A robot's arm turns on two servos above its deck. You design the stand for the right-hand servo; two a year.

Datum: the shoulder axis, at the servo's outer face; x forward, y up.
- The deck's top is at y -104.5. It has M3 clearance holes at x -20.5 and -37.5, 8.5 mm inward of the servo's face.
- The servo is 24 mm wide and its tail points backward and down, 62° below level. On its face are a 22 mm disc, a raised boss of 15 x 18 mm centred 21.5 mm toward the tail, and M2 threads at 10.5 mm (±9.5) and 32 mm (±8.5) toward the tail.
- The arm's link, 24 mm wide, swings 3.5 mm outside that face, from -10° to 168°. M2 screw heads are 1.6 mm high.

The servo stalls at 1.8 N m, and half the arm's weight adds 3 N.

The swinging link settles the thickness. Of the 3.5 mm outside the servo, a screw head takes 1.6, so 1.5 mm sheet leaves 0.4 mm of air, while 2 mm would touch. I use 5052 aluminium, laser-cut with one fold.

The plate lies on the servo's face, with windows for disc and boss. The boss fits its window with 0.2 mm all round and only places the case; four M2 screws hold it and take the torque. They have the same 0.2 mm of play but stand further out, 14 mm from their common middle, so they would bear before the boss does. A stall asks 32 N of each, which is little for an M2 screw. Below, a perforated column 28 mm wide goes down to a foot folded inward, under the servo, where it is out of the link's way.

At stall about 1.9 N m reaches the foot. The column sees 14 MPa across a row of three holes. The foot is the weak place: over 17 mm between its screws the torque makes 110 N, which acts 7 mm from the fold. Spread over half the foot's length, that is about 150 MPa against a yield of 193. That is enough for a stall, but no place for a thinner sheet.

CAD program (OpenSCAD, mm):

```openscad
// Pedestal right. One side of the pedestal, about the shoulder axis: x forward, y up, its foot toward -z.

$fn = 96;

SHEET = 1.5;
BEND_R = 1.5;
BEND = SHEET + BEND_R;  // outside radius of a fold
PERF_D = 4.5;
PERF_PITCH = 8;
M2_CLEAR = 2.4;
M3_CLEAR = 3.4;
SERVO_T = 26;
SERVO_TAIL = 35.5;
DISC_D = 22;
CASE_HOLES = [[-32, -8.5], [-32, 8.5]];
NOSE_HOLES = [[-10.5, -9.5], [-10.5, 9.5]];
BOSS_X = -21.5;
BOSS_L = 15;
BOSS_W = 18;
DISC_PLAY = 0.4;
BOSS_PLAY = 0.2;
SEAT_R = 13;  // half the width of a plate that carries a servo
HIP_Z = 46;
DECK_UNDER = HIP_Z + SERVO_T / 2;
DECK = DECK_UNDER + SHEET;
SHOULDER_Z = 165;
SHOULDER_SERVO_ANGLE = 62;
// ahead of the shoulder axis
PEDESTAL_FRONT = -15;
PEDESTAL_BACK = -43;
PEDESTAL_FOOT = 16;
PEDESTAL_KNEE = -42;  // where its back edge starts to lean
PEDESTAL_BOLTS = [[-20.5, 8.5], [-37.5, 8.5]];  // ahead of the shoulder axis, in from the side
FOOT_R = 3;
LAP = 1;  // how far the fold runs into the sheets it joins
eps = 0.01;

function polar(length, angle) = length * [cos(angle), sin(angle)];

// A point of the servo's frame, seen from the pedestal.
function on_seat(x, y) = polar(x, SHOULDER_SERVO_ANGLE) + polar(y, SHOULDER_SERVO_ANGLE + 90);

sole = DECK - SHOULDER_Z;
width = PEDESTAL_FRONT - PEDESTAL_BACK;
front = on_seat(0, -SEAT_R);
tail = on_seat(-SERVO_TAIL - 1, -SEAT_R);
back = polar(SEAT_R, atan2(PEDESTAL_KNEE, PEDESTAL_BACK)
    - acos(SEAT_R / norm([PEDESTAL_KNEE, PEDESTAL_BACK])));  // tangent

// Round holes.
module holes(spots, d) {
    for (p = spots) translate(p) circle(d = d);
}

// What a plate on a servo's face leaves free: disc, boss and screws.
module servo_seat(screws = CASE_HOLES) {
    circle(DISC_D / 2 + DISC_PLAY);
    translate([BOSS_X, 0])
        offset(r = 1) offset(delta = -1)
            square([BOSS_L + 2 * BOSS_PLAY, BOSS_W + 2 * BOSS_PLAY], center = true);
    holes(screws, M2_CLEAR);
}

// The kit's perforation, without the hole that would break into the leaning edge.
module perforation() {
    x0 = PEDESTAL_BACK + 6;
    for (x = [x0 : PERF_PITCH : PEDESTAL_FRONT], y = [sole + 14 : PERF_PITCH : -30])
        if (x > x0 + eps || y < PEDESTAL_KNEE)
            translate([x, y]) circle(d = PERF_D);
}

module side() {
    difference() {
        union() {
            polygon([
                [PEDESTAL_BACK, sole + BEND], [PEDESTAL_FRONT, sole + BEND],
                [PEDESTAL_FRONT, -48], tail, front, back,
                [PEDESTAL_BACK, PEDESTAL_KNEE]
            ]);
            circle(SEAT_R);
        }
        rotate(SHOULDER_SERVO_ANGLE) servo_seat(concat(CASE_HOLES, NOSE_HOLES));
        perforation();
    }
}

// Section of the bend about its axis, from the side down to the foot.
module fold() {
    difference() {
        intersection() {
            circle(BEND);
            translate([-BEND, 0]) square(BEND);
        }
        circle(BEND_R);
    }
    translate([0, BEND_R]) square([LAP, SHEET]);
    translate([-BEND, -LAP]) square([SHEET, LAP]);
}

module foot() {
    difference() {
        hull() {
            for (x = [PEDESTAL_BACK + FOOT_R, PEDESTAL_FRONT - FOOT_R])
                translate([x, -PEDESTAL_FOOT + FOOT_R]) circle(FOOT_R);
            translate([PEDESTAL_BACK, -BEND_R - LAP]) square([width, LAP]);
        }
        holes([for (p = PEDESTAL_BOLTS) [p[0], -p[1]]], M3_CLEAR);
    }
}

union() {
    linear_extrude(SHEET) side();
    translate([PEDESTAL_BACK, sole + BEND, -BEND_R])
        rotate([90, 0, 90]) linear_extrude(width) fold();
    translate([0, sole + SHEET, 0])
        rotate([90, 0, 0]) linear_extrude(SHEET) foot();
}
```
